A media cabinet needs a rear panel that keeps its glued case square and lets leads out. Measured from the centre of the case's clear opening, 1,380 wide and 525 mm high, grooves 6.5 mm wide and 6 mm deep run round all four sides, and the panel slides down into them from above before the top goes on. Behind two shelves, leads and plugs up to 60 mm across must pass at x = -463.5 and x = 234, 17 mm below centre. Two wall straps are held by 4 mm screws that pass through the panel into a rail in front of it, at x = ±465 and 252.5 mm above centre; the rail takes their pull. Dry living room, 2,000 a year.

The panel works in shear, so it should be one stiff sheet glued all round. I choose 6 mm veneered MDF: it fills the 6.5 mm groove with room for glue and is a stock thickness.

It measures 1,390.5 x 535.5 mm, which is 1.5 mm less than the grooves allow each way. It therefore slides down without binding, and when it rests on the lower groove's floor it still reaches 4.5 mm into the upper one.

The two lead openings are 70 mm round holes, 10 mm more than the largest plug. Because the panel rests low in its grooves, its own centre lies 0.75 mm below the case's, and the holes are placed 16.25 mm below that. Two 4.5 mm holes clear the strap screws. Holes and outline all go through, so a CNC router cuts them from one side in one set-up.

The model, in FreeCAD:

```python
"""Back."""

import FreeCAD as App
import Part
from FreeCAD import Vector

WIDTH = 1410
CASE_H = 555
BOARD = 15
INNER_W, INNER_H = WIDTH - 2 * BOARD, CASE_H - 2 * BOARD
BACK_T = 6
GROOVE_DEPTH = 6
BACK_PLAY = 1.5
CABLE_D = 70
CLEAR_D = 4.5
GAP = 3
DOOR_W = (INNER_W - 4 * GAP) / 3
DIVIDER_X = -(DOOR_W + GAP) / 2
SHORT_BAY, LONG_BAY = (INNER_W - BOARD) / 2 + DIVIDER_X, (INNER_W - BOARD) / 2 - DIVIDER_X
SHORT_X, LONG_X = (SHORT_BAY - INNER_W) / 2, (INNER_W - LONG_BAY) / 2
REAR_RAIL_H = 20
STRAP_X = (-465, 465)
SHELF_T = 20
SHELF_Z = -27
STRAP_HOLES = [(x, (INNER_H - REAR_RAIL_H + BACK_PLAY) / 2) for x in STRAP_X]
CABLE_HOLES = [(x, SHELF_Z + (SHELF_T + BACK_PLAY) / 2) for x in (SHORT_X, LONG_X)]

lap = 2 * GROOVE_DEPTH - BACK_PLAY
back_w, back_h = INNER_W + lap, INNER_H + lap
back = Part.makeBox(back_w, BACK_T, back_h, Vector(-back_w / 2, 0, -back_h / 2))
for points, diameter in ((CABLE_HOLES, CABLE_D), (STRAP_HOLES, CLEAR_D)):
    for x, z in points:
        back = back.cut(Part.makeCylinder(diameter / 2, BACK_T, Vector(x, 0, z), Vector(0, 1, 0)))

result = back
Part.show(result)
```
